A robot's head turns on a fixed upright spindle. This part holds the bearings and carries the whole head.

Datum: the upper face of the head's sheet floor, z = 0, on the neck's axis, x toward the face.
- Two bearings, 12 × 24 × 6 mm, 25 mm apart. The upper one's top is at z = 0.2. A 19 mm spacer parts their outer rings.
- The floor, 0.8 mm thick, is clamped up against this part by three M3 screws on a 41 mm circle, at 0° and ±120°. They continue into spacers above.
- Two 3 mm dowels on the same circle, at ±60°, locate a deck overhead.
- A fixed gear wheel stands on the upper bearing's inner ring with a 15 mm foot. Its underside is at z = 9.2. A 3 mm pin at radius 11, toward the face, must reach z = 11.7 to stop the head.
- A fixed sleeve surrounds everything below the floor. Its bore is 41 mm round this part's lower end. Above z = -21.3 it widens, to 49 mm from z = -16.3 upward, which makes room for the screws' heads.

A hand on the head gives 30 N at radius 97.

The hand's load is 2.9 N m, or 116 N on each bearing at 25 mm. That is modest, but both seats must share one axis. The part is therefore turned from 6061 aluminium, with both 24 mm seats bored as one straight bore from below.

The upper bearing meets a shoulder. It is relieved by 0.6 mm inside 21.6 mm diameter, so it touches only the outer ring. A circlip groove under the lower bearing closes the stack. The body is 29 mm outside, which leaves 2.5 mm of wall round the bearings and 1.9 mm at the groove, well clear of the sleeve.

A flange 48 mm across and 4 mm thick lies on the head's floor. It has three 3.4 mm screw holes and, between them, two reamed 2.98 mm holes that grip the dowels. Above it the body rises to z = 8.2, 1 mm below the wheel, with a 16 mm hole round the wheel's foot. The stop pin is pressed into a 5.5 mm deep hole in that top face.

The model, in CadQuery:

```python
"""Hub. Here z = 0 is its lower end; the brief's datum, the floor's upper face, is at z = 34.8."""

import math
import cadquery as cq

DOWEL_PRESS = 2.98
BEARING_D, BEARING_W, BEARING_PITCH = 24, 6, 25  # 6901
BORE_CLIP_GROOVE = 25.2
BORE_CLIP_SLOT = 1.3
HUB_D, HUB_H, HUB_LIP, HUB_HOLE, HUB_FLANGE_D, HUB_FLANGE_T = 29, 43, 4, 16, 48, 4
HUB_PCD, HUB_SCREWS = 41, 3
DECK_DOWEL_AZ = 60
STOP_R = 11
STOP_HOLE = 5.5
M3_CLEAR = 3.4
HEAD_Z = 315
BOWL_T = 0.8
LOWER_DEPTH = 81
HUB_Z = 200
HUB_FLANGE_Z = HEAD_Z - LOWER_DEPTH + BOWL_T - HUB_Z
HUB_SEAT = HUB_LIP + BEARING_PITCH + BEARING_W


def polar(r, angle, centre=(0, 0)):
    return centre[0] + r * math.cos(math.radians(angle)), centre[1] + r * math.sin(math.radians(angle))


HUB_HOLES = [polar(HUB_PCD / 2, 360 * k / HUB_SCREWS) for k in range(HUB_SCREWS)]
DECK_DOWELS = [polar(HUB_PCD / 2, side * DECK_DOWEL_AZ) for side in (-1, 1)]

HUB_BELOW = [(HUB_D / 2 - 0.5, 0), (HUB_D / 2, 0.5), (HUB_D / 2, HUB_FLANGE_Z), (HUB_FLANGE_D / 2 - 0.3, HUB_FLANGE_Z), (HUB_FLANGE_D / 2, HUB_FLANGE_Z + 0.3)]
HUB_ABOVE = [(HUB_FLANGE_D / 2, HUB_FLANGE_Z + HUB_FLANGE_T - 0.3), (HUB_FLANGE_D / 2 - 0.3, HUB_FLANGE_Z + HUB_FLANGE_T), (HUB_D / 2, HUB_FLANGE_Z + HUB_FLANGE_T),
             (HUB_D / 2, HUB_H - 0.5), (HUB_D / 2 - 0.5, HUB_H)]
HUB_INSIDE = [(HUB_HOLE / 2, HUB_SEAT + 0.6), (BEARING_D / 2 - 1.2, HUB_SEAT + 0.6), (BEARING_D / 2 - 1.2, HUB_SEAT), (BEARING_D / 2, HUB_SEAT), (BEARING_D / 2, 0.5), (BEARING_D / 2 + 0.5, 0)]

hub = (
    cq.Workplane("XZ")
    .polyline([*HUB_BELOW, *HUB_ABOVE, (HUB_HOLE / 2, HUB_H), *HUB_INSIDE])
    .close()
    .revolve(360, (0, 0, 0), (0, 1, 0))
)

# root of the hub on the flange
hub = (
    hub.edges("%CIRCLE")
    .filter(lambda e: abs(e.Center().z - HUB_FLANGE_Z - HUB_FLANGE_T) < 0.01 and abs(e.radius() - HUB_D / 2) < 0.01)
    .fillet(0.5)
)

clip_groove = (
    cq.Workplane("XY", origin=(0, 0, HUB_LIP))
    .circle(BORE_CLIP_GROOVE / 2)
    .extrude(-BORE_CLIP_SLOT)
)
hub = hub.cut(clip_groove)

flange_top = cq.Workplane("XY", origin=(0, 0, HUB_FLANGE_Z + HUB_FLANGE_T))
hub = hub.cut(flange_top.pushPoints(HUB_HOLES).circle(M3_CLEAR / 2).extrude(-HUB_FLANGE_T))
hub = hub.cut(flange_top.pushPoints(DECK_DOWELS).circle(DOWEL_PRESS / 2).extrude(-HUB_FLANGE_T))

stop_hole = (
    cq.Workplane("XY", origin=(STOP_R, 0, HUB_H))
    .circle(DOWEL_PRESS / 2)
    .extrude(-STOP_HOLE)
)
hub = hub.cut(stop_hole)

result = hub
```
